Under a ball screw's worm gearbox, this part closes the housing and stands it on a riser. Places are (x, y) from the output shaft, y forward; heights count from the riser's top.

- Riser, aluminium: x ±37.5, y -46 to 25. Bore 36 mm; M4 threads at (30.5, ±17), (17, -30.5), (-1, -30.5). A coupling hub ends at height -4.
- Housing, aluminium: underside at height 5, x -52 to 24, y ±24. Bore 42 mm; M3 threads at (±19.5, ±18.5). The motor stands behind it, left of x = -8.5.
- The finished gearbox is screwed down from above.
- To be held: bearing 12 x 24 x 6, top at height 13, on a 0.3 mm shim; lip seal 12 x 20 x 5; O-ring 39 x 1.5 in the housing's bore.
- Torque: an estimated 7.1 N·m in a crash.
- 15 to 40 °C; no grease may escape.
- 200 a year.

One piece is lid and foot, and centres the shaft in housing and riser. It is turned from 6061-T6, which grows with its aluminium neighbours. Spigot, bearing seat and seal seat are cut in one chucking to run true; the flange's outline is then milled.

The spigot is 41.96 mm across and rises 8 mm into the housing. Its groove has a 39.6 mm root, which squeezes the O-ring by a fifth. The seal rests on a 1 mm ledge at the bottom. The pilot below is 3 mm long and stays 1 mm off the coupling hub.

The 5 mm flange stands out to the right and the back, where a key reaches the four M4 screws beside housing and motor. On average they lie 34 mm out, so a crash asks 7.1 / (4 × 0.034) = 52 N of friction at each. The M3 screws into the housing are countersunk, because their heads lie against the riser.

CAD program (build123d, mm):

```python
"""Lower cap. It is also the gearbox's foot. z = 0 is its face on the housing."""

from build123d import *

UP = (0, 0, 1)
DOWN = (0, 0, -1)
FRONT = (0, 1, 0)
RIGHT = (1, 0, 0)
LEFT = (-1, 0, 0)


def both(*points):
    """Each point and its mirror image in x."""
    return [(side * x, *rest) for x, *rest in points for side in (-1, 1)]


def level(points, z):
    """Points (x, y) at height z."""
    return [(x, y, z) for x, y in points]


CLEARANCE = {3: 3.4, 4: 4.5, 5: 5.5}
WHEEL_BEARING = (12, 24, 6)
PILOT_D = 36
PILOT_H = 3
BOX_W = 48
CAP_T = 5
HALF = BOX_W / 2
WHEEL_ROOM_D = 42
WHEEL_SEATS = (-16, 15)
SEAL_D = 20
SEAL_LEDGE = 1
ORING = (39, 1.5)
ORING_Z = -20.5
ORING_GROOVE = (WHEEL_ROOM_D - 1.6 * ORING[1], 2)  # root and width: the cord is squeezed by a fifth
SHIM_T = 0.3
CAP_LEFT, CAP_REACH, CAP_SCREWS = -33, 36, both((19.5, -18.5), (19.5, 18.5))
CAP_OUTLINE = [(CAP_LEFT, HALF), (CAP_LEFT, -HALF), (-7, -CAP_REACH), (HALF, -CAP_REACH), (CAP_REACH, -HALF), (CAP_REACH, HALF)]
BOX_SCREWS = [(30.5, 17), (30.5, -17), (17, -30.5), (-1, -30.5)]  # from above, where the lower cap stands out beside housing and motor


def facing(point, out, x_dir=None):
    """A place at point, with its z along out."""
    return Plane(point, x_dir=x_dir or (FRONT if out in (LEFT, RIGHT) else RIGHT), z_dir=out).location


def places(points, out):
    return [facing(point, out) for point in points]


def outline(points, plane=Plane.XY, radius=0):
    with BuildSketch(plane, mode=Mode.PRIVATE) as sketch:
        with BuildLine():
            Polyline(points, close=True)
        make_face()
        if radius:
            fillet(sketch.vertices(), radius)
    return sketch.sketch


def turn(profile, mode=Mode.ADD):
    """Revolves points (r, z) about z."""
    revolve(outline(profile, Plane.XZ), Axis.Z, mode=mode)


def ring(bore, outside, z0, z1, mode=Mode.ADD):
    turn([(bore / 2, z0), (outside / 2, z0), (outside / 2, z1), (bore / 2, z1)], mode)


def holes(points, out, steps):
    """A hole at each point of the face that looks along out; steps are (diameter, depth) from its mouth."""
    with BuildPart(mode=Mode.PRIVATE) as tool:
        turn([(0, 0), *((d / 2, -depth) for d, depth in steps), (0, -steps[-1][1])])
    with Locations(*places(points, out)):
        add(tool.part, mode=Mode.SUBTRACT)


def drill(points, out, d, depth):
    holes(points, out, [(d, 0), (d, depth)])


def countersink(points, out, m, through):
    head = 2.3 * m
    holes(points, out, [(head, 0), (CLEARANCE[m], (head - CLEARANCE[m]) / 2), (CLEARANCE[m], through)])


with BuildPart() as part:
    extrude(outline(CAP_OUTLINE), CAP_T, dir=DOWN)
    r, top, groove = WHEEL_ROOM_D / 2 - 0.02, HALF + WHEEL_SEATS[0], HALF + ORING_Z
    turn([(0, 0), (r, 0), (r, top - 0.5), (r - 0.5, top), (0, top)])
    ring(ORING_GROOVE[0], WHEEL_ROOM_D, groove - ORING_GROOVE[1] / 2, groove + ORING_GROOVE[1] / 2, Mode.SUBTRACT)
    pilot, end = PILOT_D / 2 - 0.02, -CAP_T - PILOT_H
    turn([(0, end), (pilot - 0.5, end), (pilot, end + 0.5), (pilot, 0), (0, 0)])
    seat, width, ledge = WHEEL_BEARING[1], WHEEL_BEARING[2] + SHIM_T, top - end - SEAL_LEDGE
    holes([(0, 0, top)], UP, [(seat + 0.8, 0), (seat, 0.4), (seat, width), (SEAL_D + 0.8, width), (SEAL_D, width + 1), (SEAL_D, ledge), (SEAL_D - 4, ledge), (SEAL_D - 4, top - end)])
    drill(level(BOX_SCREWS, 0), UP, CLEARANCE[4], CAP_T)
    countersink(level(CAP_SCREWS, -CAP_T), DOWN, 3, CAP_T)

result = part.part
```
